Inside the lower shell of a guitar case, this piece holds a 4.5 kg guitar (body 460 x 330 x 45 mm, up to 1010 mm overall) with its top at the parting plane, and small accessories beside it, under a 2 mm cloth cover. The shell is 62.7 mm deep inside, its walls start 3.5 mm inside a 1080 x 380 mm outline and lean 3 degrees, and a rim 5.2 mm wide overhangs them down to 10.5 mm. From the middle, positive away from the headstock, rivet tails up to 3.9 mm high stand on the walls (in front 17.5 mm each side of -418, -58 and 418, and at 31, 69, 147 and 185; behind at -368 and 368, and 19 mm each side of every hinge's middle), with 58 mm hinge leaves behind at -405, 0 and 405, a 240 x 1.5 mm strip in front at 108 and a folded ribbon, 60 x 7 mm, on the headstock end, 62 towards the hinges; 20,000 a year, from -20 to 60 °C, with 10 mm of padding around the guitar.

The piece must squeeze past the rim and then fill the shell behind it, so it has to be springy. I mould it in semi-rigid polyurethane foam of 40 kg/m³. Below the rim it stands out to the four walls, 1 mm a side wider than the opening, with a 45 degree ledge above that tucks under.

With the cover on, the body's cavity is 488 x 340 mm at the mouth and 45 mm deep, which leaves 15.7 mm of foam below. Its walls slope 5 degrees for the mould and the cover. The neck lies on a rest 14 mm down, and a straight headstock hangs free in a 49 mm well over 11.7 mm of foam. So does one tilted 10 degrees: 190 mm long, it falls 33 mm, and from 6 mm above the parting plane, with 13 mm of wood behind its face, its tip reaches 40 mm down, and a tuner 165 mm along it and 12 mm high reaches 48 mm. One tilted 17 degrees doesn't: it falls 56 mm, and its tip would reach 63 mm down. For such guitars the shell and this well must first be made 20 mm deeper. Two pockets of 38 mm and one of 30 mm take the accessories.

Flutes run down the outside to the floor: 4 mm deep for rivets, 2 mm for hinge leaves, 1.5 mm for the strip and 7.5 mm for the ribbon. They let the foam slide down past everything already fixed to the walls.

The part in FreeCAD (millimetres):

```python
"""Base insert."""

import FreeCAD as App
import Part
from FreeCAD import Vector
from math import atan2, copysign, cos, pi, radians, remainder, sin, tan

FRONT, BACK, HEAD_END = 0, 180, -90
LENGTH, WIDTH, CORNER = 1080, 380, 85
DEPTH = 65
WALL, DRAFT, SHELL_R = 2.3, 3, 15
SLOPE = tan(radians(DRAFT))
VAL_W = 5.2
SKIN = 1.2
PLUSH = 2  # with its pile pressed flat
LINING_IN = VAL_W + 1  # the pile fills the gap, and the hinge leaves press into it
LEDGE_DEEP, LEDGE_H, CORNER_CUT = 13, 5, 86  # under the rim the foam stands out to the shell's four walls; the plush runs on down only in the corners
POCKET_DRAFT, EDGE_R, FLOOR_R = 5, 5, 4
BODY_DEEP, POCKET_DEEP, WELL_DEEP, NECK_DEEP = 45, 38, 30, 14
HEAD_DEEP = 49  # a headstock tilted up to 10 degrees and its tuners hang clear
NECK_W, REST_W = 80, 104
HEAD = [(NECK_W / 2, -308, 50), (80, -362, 25), (56, -445, 120), (56, -516, 14)]
HEADSTOCK = HEAD + [(-x, y, r) for x, y, r in HEAD[::-1]]
TREBLE_SIDE = [(-NECK_W / 2, 188, 19), (-86, 196, 19), (-110, 70, 17), (-157, 178, 70), (-111, 276, 90), (-181, 420, 70)]
BASS_SIDE = [(180, 400, 85), (119, 262, 110), (143, 125, 120), (116, 26, 22), (70, 26, 22), (72, 106, 15), (NECK_W / 2, 106, 15)]
ROOM = HEADSTOCK + TREBLE_SIDE + [(-116, 514, 75), (116, 514, 90)] + BASS_SIDE  # for a body up to 330 wide and 460 long, with a strap button at each end
FLOOR = [(-420, HEAD_DEEP, 200), (-284, BODY_DEEP, 10), (-262, NECK_DEEP, 20), (68, NECK_DEEP, 10), (76, BODY_DEEP, 8)]  # (y, deep, radius): the neck's rest
REAR_POCKET, FRONT_POCKET, WELL = (-164, -98, -316, 68, 12), (53, 164, -288, 8, 16), (95, 157, -440, -342, 20)  # x0, x1, y0, y1, radius
POCKETS = [(REAR_POCKET, POCKET_DEEP), (FRONT_POCKET, POCKET_DEEP), (WELL, WELL_DEEP)]
LATCH_Y = (-418, -58, 418)
EAR_PITCH = 35
HINGE_Y = (-405, 0, 405)
HINGE_L = 58
HINGE_PITCH = 38
HANDLE_Y = 108
HANDLE_PITCH = 116
MOUNT_PITCH = 38
BACKING_L = 240
BACKING_T = 1.5
FOOT_Y = (-368, 368)
RIBBON_X = -62
RIVET_FLUTE, LEAF_FLUTE, BACKING_FLUTE, RIBBON_FLUTE = (8, 4), (HINGE_L, 2), (BACKING_L, BACKING_T), (62, 7.5)  # (wide, deep) in the foam's sides


def pair(along, pitch):
    return [along - pitch / 2, along + pitch / 2]


def outline(corners, grow=0, z=0):
    """A closed wire from anticlockwise (x, y, corner radius), grown outward."""
    bends = []
    for i, (x, y, r) in enumerate(corners):
        x0, y0, _ = corners[i - 1]
        x1, y1, _ = corners[(i + 1) % len(corners)]
        a, b = atan2(y - y0, x - x0), atan2(y1 - y, x1 - x)
        turn = remainder(b - a, 2 * pi) / 2
        middle = a + turn
        if r:
            bend = copysign(r, turn)  # negative in a hollow corner
            cx = x - bend / cos(turn) * sin(middle)
            cy = y + bend / cos(turn) * cos(middle)
            points = [Vector(cx + (bend + grow) * sin(u), cy - (bend + grow) * cos(u), z) for u in (a, middle, b)]
        else:
            points = [Vector(x + grow / cos(turn) * sin(middle), y - grow / cos(turn) * cos(middle), z)]
        bends.append(points)
    edges = []
    for i, points in enumerate(bends):
        if len(points) == 3:
            edges.append(Part.Arc(*points).toShape())
        edges.append(Part.LineSegment(points[-1], bends[(i + 1) % len(bends)][0]).toShape())
    return Part.Wire(edges)


def oblong(x0, x1, y0, y1, r):
    return [(x0, y0, r), (x1, y0, r), (x1, y1, r), (x0, y1, r)]


def level_edges(shape, z):
    """The edges of the flat faces at height z."""
    return [e for f in shape.Faces if abs(f.CenterOfMass.z - z) < 1e-4 for e in f.Edges]


def plug(corners, grow, z, height, angle, radius=0):
    """A prism that narrows from z to z + height, its top edge rounded."""
    inset = abs(height) * tan(radians(angle))
    wide = outline(corners, grow, z)
    narrow = outline(corners, grow - inset, z + height)
    prism = Part.makeLoft([wide, narrow], True, True)
    return prism.makeFillet(radius, level_edges(prism, z + height)) if radius else prism


def ledged(corners, grow, height, up, down):
    """A block that is widest at the ledge: it rises by height with the draft up, and runs to the floor with the draft down."""
    rise = plug(corners, grow, LEDGE_DEEP, -height, up)
    return rise.fuse(plug(corners, grow, LEDGE_DEEP, DEPTH - WALL - LEDGE_DEEP, down, SHELL_R - WALL))


def lining_block():
    """The foam before its pockets."""
    x, y = WIDTH / 2 - LINING_IN, LENGTH / 2 - LINING_IN
    block = ledged(oblong(-x, x, -y, y, CORNER - LINING_IN), -PLUSH, LEDGE_DEEP - PLUSH, 1, 0.5)
    x, y = (size / 2 - SKIN - WALL - LEDGE_DEEP * SLOPE for size in (WIDTH, LENGTH))
    side = [(x - CORNER_CUT, -y, 0), (x, CORNER_CUT - y, 0), (x, y - CORNER_CUT, 0), (x - CORNER_CUT, y, 0)]
    return block.fuse(ledged(side + [(-u, -v, r) for u, v, r in side], 0, LEDGE_H, 45, DRAFT)).removeSplitter()


def flute(side, along, wide, deep):
    """A groove that runs up one of the shell's walls."""
    c, s = cos(radians(side)), sin(radians(side))
    x, y = (along, -LENGTH / 2 + SKIN) if side == HEAD_END else ((WIDTH / 2 - SKIN) * c, along)
    tilt = radians(DRAFT)
    origin = Vector(x, y, 0)
    across = Vector(s, -c, 0)
    up = Vector(-c * sin(tilt), -s * sin(tilt), cos(tilt))
    out = up.cross(across)
    a, b = wide / 2, wide / 2 + deep + WALL
    section = [(-a, -WALL - deep), (a, -WALL - deep), (b, 0), (-b, 0), (-a, -WALL - deep)]
    wire = Part.makePolygon([origin + across * u + out * v for u, v in section])
    return Part.Face(wire).extrude(up * DEPTH)


def flutes():
    """They let the foam slide down past what is riveted to the walls."""
    rivets = [(FRONT, p) for y in LATCH_Y for p in pair(y, EAR_PITCH)]
    rivets += [(BACK, p) for y in HINGE_Y for p in pair(y, HINGE_PITCH)]
    rivets += [(BACK, y) for y in FOOT_Y]
    rivets += [(FRONT, p) for m in pair(HANDLE_Y, HANDLE_PITCH) for p in pair(m, MOUNT_PITCH)]
    cuts = [flute(side, along, *RIVET_FLUTE) for side, along in rivets]
    cuts += [flute(HEAD_END, RIBBON_X, *RIBBON_FLUTE)]
    cuts += [flute(BACK, y, *LEAF_FLUTE) for y in HINGE_Y]
    cuts += [flute(FRONT, HANDLE_Y, *BACKING_FLUTE)]
    below = Part.makeBox(2 * WIDTH, 2 * LENGTH, 2 * DEPTH, Vector(-WIDTH, -LENGTH, LEDGE_DEEP - LEDGE_H))
    return cuts[0].multiFuse(cuts[1:]).common(below)


def guitar_room():
    """The room for the guitar: its outline, sunk to a floor that rises and falls along the case."""
    end = LENGTH / 2
    side = [(-end, 0, 0), (-end, HEAD_DEEP, 0), *FLOOR, (end, BODY_DEEP, 0), (end, 0, 0)]
    horn = Part.makeBox(
        WIDTH - REST_W / 2, end, BODY_DEEP + PLUSH, Vector(REST_W / 2, 0, 0)
    )  # the bass horn lies as deep as the body
    profile = Part.Face(outline(side[::-1], PLUSH))
    profile.Placement = App.Placement(Vector(-WIDTH, 0, 0), App.Rotation(Vector(1, 1, 1), 120))  # x to y, y to z
    room = profile.extrude(Vector(2 * WIDTH, 0, 0)).fuse(horn).removeSplitter()
    room = room.common(plug(ROOM[::-1], PLUSH, PLUSH, HEAD_DEEP + 1, POCKET_DRAFT))
    # round the floor where it meets the walls
    walls = [f for f in room.Faces if f.BoundBox.ZMin < PLUSH + 1]
    edges = [e for f in walls for e in f.Edges if e.BoundBox.ZMin > PLUSH + 1]
    return room.makeFillet(FLOOR_R + PLUSH, edges)


# Drawn rim down, then turned rim up
foam = lining_block().cut(guitar_room())
for box, deep in POCKETS:
    foam = foam.cut(plug(oblong(*box), PLUSH, PLUSH, deep, POCKET_DRAFT, FLOOR_R + PLUSH))
foam = foam.makeFillet(EDGE_R - PLUSH, level_edges(foam, PLUSH))
foam = foam.cut(flutes()).removeSplitter()

result = foam.mirror(Vector(0, 0, 0), Vector(0, 0, 1))
Part.show(result)
```
